- Drives an indexing table's wheel from a stepper motor's shaft.
- Datum: the shaft's front tip.
- Wheel: steel, 110 teeth, module 0.8, 20°, 6 mm wide, its middle 2.4 mm behind the tip. The ratio is 5 to 1.
- Shaft: 6.34 mm across, with a 2.5 mm cross hole 8 mm behind the tip for a spring pin 12 mm long.
- The motor's face begins 19 mm behind the tip.
- Torque up to 1.3 N m, both ways; up to 300 rpm; the shaft can shift 0.45 mm backward under thrust.
- Indoor dust, no regular greasing.
- The shop's gear hobs are metric.
- 20,000 a year.

The 5 to 1 ratio fixes 22 teeth: 17.6 mm pitch diameter, 19.2 mm outside.

The tooth load is 1,300 / 8.8 = 148 N. On a 4.8 mm face the flank stress is about 690 MPa, so the pinion is of stainless 420, hobbed and then hardened. The face lies 0.6 mm inside the wheel's edges on both sides, so it still meshes fully when the shaft shifts 0.45 mm.

- A hub 12.7 mm across brings the length to 11 mm and carries the pin behind the teeth. It lies 1.45 mm below the tooth roots, so the hob runs out freely over it.
- The 12 mm pin ends inside the 12.7 mm hub and cannot catch anything.
- The bore is 6.35 mm, a slide fit on the shaft, and is ground after hardening to remove distortion.
- Teeth are 0.08 mm thinner than nominal, for backlash.
- Tooth tips and bore are chamfered at both ends.

CAD program (CadQuery, mm):

```python
"""Pinion. Spur pinion with a cross-drilled hub; z = 0 is its outer face."""

import math
import cadquery as cq

LEAD_IN = 0.3
PINION_TEETH, PINION_MODULE, PINION_BACKLASH, PRESSURE_ANGLE = 22, 0.8, 0.08, 20
PINION_D = PINION_MODULE * (PINION_TEETH + 2)
PINION_FACE, PINION_L, PINION_HUB_D, PINION_BORE = 4.8, 11, 12.7, 6.35
PIN_D = 2.5
PIN_FROM_END = 8
PINION_PHASE = 10  # from the pin to the next gap between teeth
HUB_FILLET = 0.4


def polar(r, angle):
    return r * math.cos(math.radians(angle)), r * math.sin(math.radians(angle))


def involute_outline(module, teeth, tip_d, shift, backlash):
    """Hobbed teeth, with a gap on +x."""
    pressure = math.radians(PRESSURE_ANGLE)
    pitch_r = module * teeth / 2
    base_r, root_r, tip_r = pitch_r * math.cos(pressure), pitch_r + module * (shift - 1.25), tip_d / 2
    thickness = module * (math.pi / 2 + 2 * shift * math.tan(pressure)) - backlash

    def half_tooth(r):
        roll = math.acos(min(base_r / r, 1))
        return math.degrees(thickness / 2 / pitch_r + math.tan(pressure) - pressure - math.tan(roll) + roll)

    foot_r, pitch = root_r + 0.3 * module, 360 / teeth
    flank = (foot_r, (foot_r + tip_r) / 2, tip_r)
    sketch = cq.Workplane("XY").moveTo(*polar(foot_r, pitch / 2 - half_tooth(foot_r)))
    for middle in (pitch * (k + 0.5) for k in range(teeth)):
        up = [polar(r, middle - half_tooth(r)) for r in flank]
        down = [polar(r, middle + half_tooth(r)) for r in reversed(flank)]
        sketch = (
            sketch.threePointArc(up[1], up[2])
            .threePointArc(polar(tip_r, middle), down[0])
            .threePointArc(down[1], down[2])
            .threePointArc(polar(root_r, middle + pitch / 2), polar(foot_r, middle + pitch - half_tooth(foot_r)))
        )
    return sketch.close()


bore, hub, edge = PINION_BORE / 2, PINION_HUB_D / 2, LEAD_IN

# Half the section of the turned blank
blank = (
    cq.Workplane("XZ")
    .moveTo(bore + edge, 0)
    .lineTo(PINION_D / 2 - edge, 0)
    .lineTo(PINION_D / 2 + edge, 2 * edge)
    .lineTo(PINION_D / 2 + edge, PINION_FACE - 2 * edge)
    .lineTo(PINION_D / 2 - edge, PINION_FACE)
    .lineTo(hub + HUB_FILLET, PINION_FACE)
    .tangentArcPoint((hub, PINION_FACE + HUB_FILLET), relative=False)
    .lineTo(hub, PINION_L - edge)
    .lineTo(hub - edge, PINION_L)
    .lineTo(bore + edge, PINION_L)
    .lineTo(bore, PINION_L - edge)
    .lineTo(bore, edge)
    .close()
    .revolve(360, (0, 0, 0), (0, 1, 0))
)

pin_hole = (
    cq.Workplane("YZ", origin=(0, 0, PIN_FROM_END))
    .circle(PIN_D / 2)
    .extrude(PINION_D, both=True)
    .rotate((0, 0, 0), (0, 0, 1), -PINION_PHASE)
)

result = (
    involute_outline(PINION_MODULE, PINION_TEETH, PINION_D, 0, PINION_BACKLASH)
    .extrude(PINION_L)
    .intersect(blank)
    .cut(pin_hole)
)
```
